This plate carries a 9.6 kg transformer on a cabinet's back panel, which may be vertical. Take the plate's centre as datum, x along the unit and y across it.

- **Panel:** M6 screws at x ±54.5 and y ±55.5 mm.
- **Core:** a stack of thin steel sheets, 82 mm in x and 133.2 mm in y, sits centred on top. It can be joined only along its two outer flanks, at y ±66.6. The centre of mass is about 58 mm off the panel.
- **Coil:** it overhangs the core to x ±64 within y ±43, 22 mm above the plate. Its corners are arcs of 20 mm radius about x ±41, y ±22.
- **Terminal blocks:** above the coil, one at each end reaches out to x ±80 within y ±30.
- **Earth:** the supply's M5 lug needs a stud that a spanner reaches from above.

Stay within 180 × 150 mm. The cabinet is dry. We need 20,000 a year.

On a vertical panel the weight pulls on the upper pair of screws with 94 N × 58/109 = 50 N, or 25 N each. That is little for 3 mm mild steel, so a flat plate without flanges will do.

At this volume a compound die pierces and blanks it in one stroke. Corners are rounded to 1.5 mm.

The plate is 138 × 135 mm. Its width leaves a 0.9 mm ledge beside each flank of the core for a fillet weld. A notch 24 mm long and 12 mm deep in each side parts that weld into two runs of 29 mm.

The four slots are 7 × 14 mm, long in x, and take up errors in the panel's drilling. They start 6.5 mm clear of the core.

The 5 mm hole for a clinched earth stud is at x −61, y 41, off the coil's rounded corner, where a spanner has a clear way down.

CAD program (build123d, mm):

```python
"""Base plate."""

from build123d import *

BASE_L, BASE_W, BASE_T, BASE_R = 138, 135, 3, 1.5
SLOT_L, SLOT_W, SLOT_PITCH = 14, 7, (109, 111)  # for M6 or 1/4 in panel screws
NOTCH_L, NOTCH_DEEP = 24, 12  # parts the two welds of a side
STUD_AT = (-61, 41)
STUD_D = 5

with BuildPart() as plate:
    with BuildSketch() as outline:
        Rectangle(BASE_L, BASE_W)
        with GridLocations(0, BASE_W, 1, 2):
            Rectangle(NOTCH_L, 2 * NOTCH_DEEP, mode=Mode.SUBTRACT)
        fillet(outline.vertices(), BASE_R)
        with GridLocations(*SLOT_PITCH, 2, 2):
            SlotOverall(SLOT_L, SLOT_W, mode=Mode.SUBTRACT)
        with Locations(STUD_AT):
            Circle(STUD_D / 2, mode=Mode.SUBTRACT)
    extrude(amount=BASE_T)

result = plate.part
```
